- Carries the front pivot of a warehouse robot, on a welded steel frame. 300 a year.
- Datum: the pivot's middle, dropped onto the 6 mm base plate. The pivot axis runs along y; heights are from the plate's top.
- Two bearing seats, feet 74 × 20, centred at y ±20.7, undersides 11 high. Each has M8 screws at x ±29 and 8 mm dowels at x ±12.
- Two polyurethane buffers with M6 × 10 studs at (±55, 0).
- The pivoting beam, 20 thick, lands at x ±70 to ±88 at the end of its swing.
- A steel box rail crosses at y 140. Two 8 mm gussets at x ±30 reach 28 back from it.
- The base plate has 9 mm holes at (0, 52) and (0, 90), and under the seats two slots along x, 70 × 12, centred at (0, ±20.7), where tap and reamer run out.
- A sensor bracket needs M5 threads at (±16, 59), 12 high.
- Load: 4.2 kN up, from the casters through beam and pin, 25 from the pivot's middle toward the rail. It pulls on the seats' screws. The seats must stand true in the finished frame.

The pad has to become part of a welded frame and still hold two seats in line. I cut it from 12 mm S235, which welds readily to plate and rail.

Welding pulls the plate about, so the seats' land, from the back edge at y −32 to 36, is faced down to 11 afterwards. The seat, dowel and buffer holes follow in the same holding. Beyond the land the plate stays 12 thick, where the sensor bracket stands.

The body is 78 wide, 2 more than the seats' feet on each side, and runs on to the rail at y 140 with room for both gussets. Two ears, 26 wide, reach x ±92. They catch the 20 mm beam at 70 to 88 and carry the buffers.

Two 9 mm holes match those in the base plate. Screws through them place the pad for welding.

The model, in CadQuery:

```python
"""Beam pad."""

import cadquery as cq

SCANNER_X = 441
CLEAR = {3: 3.4, 4: 4.5, 5: 5.5, 6: 6.6, 8: 9}
PAD_T = 12
LAND_T, LAND_Y, PAD_BACK = 11, 36, 32  # the part of a pad that is faced after welding
PAD_EAR, PAD_CLAMPS = 26, [(0, 52), (0, 90)]  # screws through pad and base plate place the pad for welding, and hold the frame for machining
RAIL_W = 30
RAIL_Y = 255
RAIL_FRONT = -285
ARM_Y = 378
BEAM_X = -440
HEEL = (70, 88)
BAND_T = 18
BUSH_WALL = 1.5
SEAT_T = 20
SEAT_FOOT = 74
SEAT_PITCH = 58
SEAT_DOWELS = 24
SEAT_GAP = BAND_T / 2 + BUSH_WALL + 0.2
BUFFER_X = 55
DOWEL_D = 8
SCANNER_FEET = [(60, -16), (60, 16)]


def grid_of(x, y):
    return [(a * x / 2, b * y / 2) for a in (-1, 1) for b in (-1, 1)]


PAD_REACH = [ARM_Y - RAIL_Y - RAIL_W / 2] * 2 + [RAIL_FRONT - RAIL_W / 2 - BEAM_X]
PAD_SCREWS, PAD_DOWELS = (grid_of(pitch, 2 * SEAT_GAP + SEAT_T) for pitch in (SEAT_PITCH, SEAT_DOWELS))
PAD_BUFFERS, PAD_SCANNER = [(-BUFFER_X, 0), (BUFFER_X, 0)], [(-v, u - BEAM_X - SCANNER_X) for u, v in SCANNER_FEET]


def pivot_pad(reach):
    """Carries two bearing seats and two buffers, stops the beam at the ends of its swing, and runs along +y to a rail. Its land and the holes for seats, dowels and buffers are cut after welding, so the seats stand true."""
    half, ear = SEAT_FOOT / 2 + 2, HEEL[1] + 4
    right = [(half, -PAD_BACK), (half, -PAD_EAR / 2), (ear, -PAD_EAR / 2), (ear, PAD_EAR / 2), (half, PAD_BACK), (half, reach)]
    outline = right + [(-x, y) for x, y in reversed(right)]
    land = cq.Workplane("XY", origin=(0, 0, LAND_T)).rect(3 * ear, 2 * LAND_Y).extrude(PAD_T)
    return (
        cq.Workplane("XY")
        .polyline(outline)
        .close()
        .extrude(PAD_T)
        .edges("|Z")
        .fillet(5)
        .cut(land)
        .faces(">Z")
        .workplane(origin=(0, 0, PAD_T))
        .pushPoints(PAD_CLAMPS)
        .hole(CLEAR[8])
        .pushPoints(PAD_SCREWS)
        .hole(8)
        .pushPoints(PAD_DOWELS)
        .hole(DOWEL_D)
        .pushPoints(PAD_BUFFERS)
        .hole(6)
    )


result = pivot_pad(PAD_REACH[2]).pushPoints(PAD_SCANNER).hole(5)
```
